- Covers the rear of a robot's main servo motor and carries its cable socket. Three per robot, 600 a year.
- Datum: the motor's rear face and shaft axis. The face is 128 mm square with 23 mm corner cuts. It has four M4 threads on a 132 mm circle, 9° clockwise off the diagonals as seen from behind the motor.
- Under the cap: a brake 103 mm across and 50 mm high, a plate 102 mm across up to 55 mm, and an encoder 58 mm across up to 85 mm.
- Stator leads leave the face through a slot 50.5 to 58.5 mm from the axis and 18 mm wide, and must pass the brake.
- Opposite them, 76 mm above the face, sits a 26 mm square socket flange: 16 mm hole, four M3 on a 28 mm circle, 8 mm of body inside.
- Cement dust outside; the motor runs hot.

The brake nearly fills the 128 mm square, so a plain round cap leaves no way for the leads. I add two ribs lengthwise on opposite sides. One is hollow, a duct reaching 59 mm from the axis, and takes the leads past the brake. The other is faced flat 60 mm from the axis for the socket.

Sand casting in A356 makes this shape with one core, and 600 a year pays for a pattern. The outer walls and the core both taper so that they draw. The room is still about 1.3 mm clear of the top of the brake all round.

The walls are about 7 mm thick on the flats. They are cut back at the corners so that a driver reaches the four M4 screws, leaving a little over 3 mm there. The heads sink 2 mm into a 10 mm flange. The roof is 5 mm thick and the whole cap 96 mm high, which leaves 6 mm over the encoder.

CAD program (FreeCAD, mm):

```python
"""Motor cap. Z runs along the shaft from the motor's front flange face, so the rear face, on which the cap sits, is at z = 120.
The stator leads are on the +X side, the socket on the -X side."""

import math
import FreeCAD as App
import Part
from FreeCAD import Vector

DRAFT = 2
STOCK = 3  # on cast faces that are machined
MOTOR_SQUARE = 128
MOTOR_CORNER = 23
SHIELD_TO = 120
CAP_FLANGE_TO = 128
CAP_TO = 216
DUCT_X = 59
DUCT_HALF = 11
CAP_RIB_X = 63
CAP_RIB_HALF = 17
PLUG_Z = 196
PLUG_X = -60
SOCKET_SQUARE = 26
SOCKET_HOLE = 16
SOCKET_SCREW = 3
CAP_SCREW_CLEARANCE = 4.5
CAP_SCREW_COUNTERBORE = 7.6


def polar(radius, angle):
    return radius * math.cos(math.radians(angle)), radius * math.sin(math.radians(angle))


def ring(circle, count, start=0):
    return [polar(circle / 2, start + 360 * k / count) for k in range(count)]


SOCKET_SCREWS = ring(28, 4, 45)
CAP_SCREWS = ring(132, 4, 36)


def outline(points, z, inset=0):
    """A wire through counterclockwise corners (x, y) or (x, y, corner radius), moved inwards by inset."""
    corners = [Vector(p[0], p[1], z) for p in points]
    bends = []
    for i, corner in enumerate(corners):
        u = (corner - corners[i - 1]).normalize()
        v = (corners(i + 1) if callable(corners) else corners[(i + 1) % len(corners)]) - corner
        v.normalize()
        n1, n2 = Vector(-u.y, u.x, 0), Vector(-v.y, v.x, 0)
        tip = corner + (n1 + n2) * (inset / (1 + n1.dot(n2)))
        if len(points[i]) == 2:
            bends.append((tip,))
            continue
        convex = u.cross(v).z > 0
        radius = points[i][2] - inset if convex else points[i][2] + inset
        half = u.getAngle(v) / 2
        reach = radius * math.tan(half)
        middle = tip + (v - u).normalize() * (radius / math.cos(half) - radius)
        bends.append((tip - u * reach, middle, tip + v * reach))
    edges = []
    for i, bend in enumerate(bends):
        if len(bend) == 3:
            edges.append(Part.Arc(*bend).toShape())
        edges.append(Part.LineSegment(bend[-1], bends[(i + 1) % len(bends)][0]).toShape())
    return Part.Wire(edges)


def oblong(x0, x1, y0, y1, radius):
    return [(x, y, radius) for x, y in ((x0, y0), (x1, y0), (x1, y1), (x0, y1))]


def both_sides(half):
    """Corners of an outline that is symmetric about X, from those of its upper half."""
    return half + [(p[0], -p[1], *p[2:]) for p in half[::-1] if p[1]]


def octagon(across, corner):
    a, b = across / 2, across / 2 - corner
    return both_sides([(a, b), (b, a), (-b, a), (-a, b)])


def drafted(points, z0, z1, edge=0, draft=DRAFT):
    """A cast lump: its outline at z0, drawn up to z1 with draft, its far edges rounded."""
    inset = (z1 - z0) * math.tan(math.radians(draft))
    lump = Part.makeLoft([outline(points, z0), outline(points, z1, inset)], True, True)
    if edge:
        lump = lump.makeFillet(edge, [e for e in lump.Edges if e.CenterOfMass.z > z1 - 0.01])
    return lump


MOTOR_OUTLINE = octagon(MOTOR_SQUARE, MOTOR_CORNER)
FOOT = SHIELD_TO - STOCK


def motor_cap_skin():
    quarter = [(61.5, 29, 9), (40.5, 40.5, 12), (29, 61.5, 9)]  # the corners are cut back for its screws
    flange = drafted(MOTOR_OUTLINE, FOOT, CAP_FLANGE_TO + 2)
    walls = both_sides(quarter + [(-x, y, r) for x, y, r in quarter[::-1]])
    walls = drafted(walls, FOOT, CAP_TO, 5, 1.5)
    rib = drafted(oblong(-CAP_RIB_X, CAP_RIB_X, -CAP_RIB_HALF, CAP_RIB_HALF, 6), FOOT, CAP_TO, 3, 1)
    return flange.fuse(walls).fuse(rib).removeSplitter()


def motor_cap_core():
    top = CAP_TO - 5
    profile = [(0, SHIELD_TO - 35), (53, SHIELD_TO - 35), (54.5, FOOT), (51.5, top), (0, top)]
    face = Part.Face(Part.makePolygon([Vector(r, 0, z) for r, z in profile + profile[:1]]))
    bore = face.revolve(Vector(0, 0, 0), Vector(0, 0, 1), 360)
    bore = bore.makeFillet(4, [e for e in bore.Edges if e.CenterOfMass.z > top - 0.01])
    duct = drafted(oblong(0, DUCT_X, -DUCT_HALF, DUCT_HALF, 5), FOOT, FOOT + CAP_TO - 8 - SHIELD_TO, 3, 1)
    return bore.fuse(duct)


def make_motor_cap():
    cap = motor_cap_skin().cut(motor_cap_core())
    cap = cap.cut(Part.makeCylinder(90, 10, Vector(0, 0, SHIELD_TO - 10)))
    seat_z = PLUG_Z - SOCKET_SQUARE / 2 - 1
    cap = cap.cut(Part.makeBox(STOCK, 2 * CAP_RIB_HALF, CAP_TO - seat_z, Vector(PLUG_X - STOCK, -CAP_RIB_HALF, seat_z)))

    for x, y in CAP_SCREWS:
        cap = cap.cut(Part.makeCylinder(CAP_SCREW_CLEARANCE / 2, 10, Vector(x, y, CAP_FLANGE_TO - 8)))
        cap = cap.cut(Part.makeCylinder(CAP_SCREW_COUNTERBORE / 2, 2, Vector(x, y, CAP_FLANGE_TO)))

    inwards = Vector(1, 0, 0)
    cap = cap.cut(Part.makeCylinder(SOCKET_HOLE / 2, 10, Vector(PLUG_X, 0, PLUG_Z), inwards))
    for x, y in SOCKET_SCREWS:
        cap = cap.cut(Part.makeCylinder(SOCKET_SCREW / 2, 10, Vector(PLUG_X, -x, PLUG_Z + y), inwards))
    return cap.removeSplitter()


result = make_motor_cap()
Part.show(result)
```
